The main ball bearing of our pump (8 × 22 × 7) floats in rubber rings inside a holder. Your plate closes the holder from below and supports the lowest ring. Through it passes the rotor's push on the bearing: 87 N from the magnets, plus the rotor's weight.

Depths are from the bearing's underside.

- Rubber ring, 19 × 1.5, under the outer race: to be squeezed to 1.2 mm.
- Holder: 22.3 mm bore, 48 mm flange whose lower face is at 5 mm. It has three clearance holes for M3 on a 40 mm circle, with tapped holes in the base behind.
- Three oil rods, 2.5 mm thick, on a 37 mm circle midway between the screws, ending at 8 mm.
- Oil felts, 40.5 mm across: their free top is at 7.5 mm and should be pressed down by 0.5.
- A spinning oil cone, at most 12 mm across, runs through the middle.

The surrounding well is 50 mm wide. The plate comes off for bearing changes. 1,500 a year, please.

Support for the rubber ring must be at an exact height, so the plate stops metal to metal on the holder's flange. From there a boss rises 3.8 mm into the holder and ends 1.2 mm under the bearing. The 1.5 mm cord is then squeezed by 20%, however hard the screws are tightened. At 22.1 mm the boss has 0.1 mm a side in the holder's bore.

The 15 mm bore leaves at least 1.5 mm round the oil cone, and the boss still backs the whole width of the ring.

The flange is 48 mm across, like the holder's, and 3 mm thick. Its underside therefore lies at 8 mm and presses the felts by 0.5. That face must be flat, so the three M3 screws are countersunk. Between them, 2.7 mm holes let the oil rods through to touch the felt.

About 100 N on a short boss is a light load. Aluminium 6061-T6 carries it easily, and the plate is turned in one piece with its boss, then drilled.

The model, in CadQuery:

```python
"""Bearing plate. Z points up from the flange's upper face, 5 mm below the bearing's underside.

HOLDER_Z (upper face of the holder's flange) and BEARING_Z (the bearing's underside) are heights above the pump's foot.
"""

import cadquery as cq

CLEARANCE = {2.5: 2.9, 3: 3.4, 4: 4.5, 6: 6.6}
HOLDER_Z = 24
BEARING_Z = 26
FLANGE_D = 48
FLANGE_T = 3
HOLDER_BORE = 22.3
HOLDER_LIP_D = 15
HOLDER_CIRCLE = 40
DAMPER_GAP = 1.2
ROD_HOLE = 2.7
ROD_CIRCLE = 37


def countersunk(plate, size):
    """The seat of an ISO 10642 screw, at each point on the stack."""
    rim = 1.12 * size
    return plate.cskHole(CLEARANCE[size], 2 * rim, 90)


boss, top = HOLDER_BORE / 2 - 0.1, BEARING_Z - DAMPER_GAP - HOLDER_Z + FLANGE_T
plate = (
    cq.Workplane("XY", origin=(0, 0, -FLANGE_T))
    .circle(FLANGE_D / 2)
    .extrude(FLANGE_T)
    .faces(">Z")
    .workplane(origin=(0, 0, 0))
    .circle(boss)
    .extrude(top)
    .faces(">Z")
    .edges()
    .chamfer(0.2)
    .faces(">Z")
    .workplane(origin=(0, 0, 0))
    .hole(HOLDER_LIP_D)
)
plate = countersunk(
    plate.faces("<Z").workplane(origin=(0, 0, 0)).polarArray(HOLDER_CIRCLE / 2, 0, 360, 3), 3
)
plate = (
    plate.faces("<Z")
    .workplane(origin=(0, 0, 0))
    .polarArray(ROD_CIRCLE / 2, 60, 360, 3)
    .hole(ROD_HOLE)
)

result = plate
```
